A robot's two rear castors stand under a steel channel that rocks 4° each way on an 8 mm pin. Design the piece that carries this pin under the base plate. From the pin's axis, the plate's underside is 19 mm up and the channel's floor 13 mm down; the channel's cheeks are 77 mm apart. Two flanged bushes carry the pin, each 12 mm outside with 10 mm in its bore and a flange 16 mm across and 2 mm thick. Four M5 countersunk screws come down through the 5 mm plate, 20 mm apart across the robot and 50 mm apart along the pin; a battery and its tray stand over them. At worst the robot's whole weight, 330 N, pushes the pin upward. When the robot is lifted, only the castors and channel hang from it. 120 are needed a year.

Since the main load pushes up, the piece works as a block pressed against the plate, and the screws mostly locate it. I mill it from 6061 bar, with one 12 mm bore right through so that both bushes are in line.

The length is 72.5 mm. With two 2 mm flanges that makes 76.5 mm, so the channel has 0.5 mm of end play between its cheeks. The block is 32 mm wide and ends 9 mm below the pin. At 4° its lower corner still clears the channel's floor by nearly 3 mm. That leaves 3 mm of metal under the bore, which carries only the hanging castors.

The M5 threads are 9 mm deep and their core holes end at 11.4 mm, above the bore's crown at 13 mm. The bore's ends are chamfered 0.4 mm to lead the bushes in.

The part in CadQuery (millimetres):

```python
"""Beam hanger. The origin is on the pin's axis, halfway along the block; y points up and z runs along the pin.
BASE_Z, PIVOT_Z and HANGER_FOOT are heights above the ground that the robot stands on."""

import cadquery as cq

BASE_Z = 135
PIVOT_Z = 116
HANGER_W, HANGER_L, HANGER_FOOT, BUSH_D, HANGER_SCREWS, HANGER_THREAD = 32, 72.5, 107, 12, (20, 50), 9
PITCH = {3: 0.5, 4: 0.7, 5: 0.8, 6: 1, 8: 1.25}


def tap(body, size, deep):
    """A blind thread, with the core hole three pitches deeper."""
    return body.cboreHole(round(size - PITCH[size], 1), size, deep, deep + 3 * PITCH[size])


HANGER_TOP = BASE_Z - PIVOT_Z

hanger = (
    cq.Workplane("XY")
    .moveTo(0, HANGER_TOP - (BASE_Z - HANGER_FOOT) / 2)
    .rect(HANGER_W, BASE_Z - HANGER_FOOT)
    .moveTo(0, 0)
    .circle(BUSH_D / 2)
    .extrude(HANGER_L / 2, both=True)
    .edges("%CIRCLE")
    .chamfer(0.4)
)

screws = hanger.copyWorkplane(cq.Workplane("ZX", origin=(0, HANGER_TOP, 0))).rarray(
    HANGER_SCREWS[1], HANGER_SCREWS[0], 2, 2
)
result = tap(screws, 5, HANGER_THREAD)
```
